At the very front of a model aircraft we need a nut with a rounded nose that clamps the propeller. The same pull also draws a slit collet into its cone, and that is all that grips the motor's shaft.

Datum: the front face of the propeller's hub, which is 12 mm in diameter. An M5 × 0.8 stud stands out 6.5 mm from it and may come up to 1 mm farther as the collet draws in. The stud must not bottom.

The grip needs 160 N of pull at the motor's peak torque. Pilots change propellers beside the track, and their only tool is a hard steel rod, 1.8 mm in diameter. It turns at up to 11,600 rpm, so it must run true. 50 a year.

It spins fast and has to be round about its thread, so I turn it from 6061-T6 bar: the nose first, then the back faced, drilled and tapped.

The base is 12 mm in diameter, the same as the hub, and so bears on its whole face. A 3 mm straight collar leads into a curved nose, 19 mm long in all, with a 1.5 mm tip radius in place of a point.

The M5 thread is 7.8 mm deep and the drilling 9.2 mm. The stud can come the extra millimetre without bottoming.

For the rod there is a 2 mm cross hole, 12.8 mm from the base. It lies in solid metal, more than 1 mm beyond the drill's point, where the nose is still about 7.7 mm thick. It goes right through, so both ends of the rod can be pushed and the nut stays balanced. At 0.4 N·m the pull is about 0.4 / (0.2 × 0.005) = 400 N, well over the 160 N needed.

The part in OpenSCAD (millimetres):

```openscad
// Spinner nut.

$fn = 96;
eps = 0.01;

stud_d = 5;
stud_pitch = 0.8;
spinner_d = 12;
spinner_l = 19;
spinner_collar = 3;
spinner_tip_r = 1.5;
spinner_flank_r = 36;
spinner_thread = 7.8;
spinner_drill = 9.2;
tommy_d = 2;
tommy_z = 12.8;

spinner_nose = [spinner_tip_r * cos(30), spinner_l - spinner_tip_r * (1 - sin(30))];

// Half the section of a hole from z = 0, from the drill's point outward; it is reamed or tapped wider over length.
function drilled(d, depth, wider, length) = [
    [0, depth + d / 2 / tan(59)],
    [d / 2, depth],
    [d / 2, length],
    [wider / 2, length],
    [wider / 2, 0]
];

// Points of a counterclockwise arc of radius r from a up to, but without, b.
function arc(a, b, r, steps = 24) =
    let (
        chord = b - a,
        l = norm(chord),
        c = (a + b) / 2 + [-chord[1], chord[0]] / l * sqrt(r * r - l * l / 4),
        start = atan2(a[1] - c[1], a[0] - c[0]),
        sweep = 2 * asin(l / 2 / r)
    )
    [for (i = [0 : steps - 1]) c + r * [cos(start + sweep * i / steps), sin(start + sweep * i / steps)]];

difference() {
    rotate_extrude()
        polygon(concat(
            drilled(stud_d - stud_pitch, spinner_drill, stud_d, spinner_thread),
            [[spinner_d / 2, 0]],
            arc([spinner_d / 2, spinner_collar], spinner_nose, spinner_flank_r),
            [for (a = [30 : 5 : 90]) [spinner_tip_r * cos(a), spinner_l - spinner_tip_r * (1 - sin(a))]]
        ));
    translate([0, 0, tommy_z])
        rotate([90, 0, 0])
            cylinder(d = tommy_d, h = 2 * spinner_d, center = true);
}
```
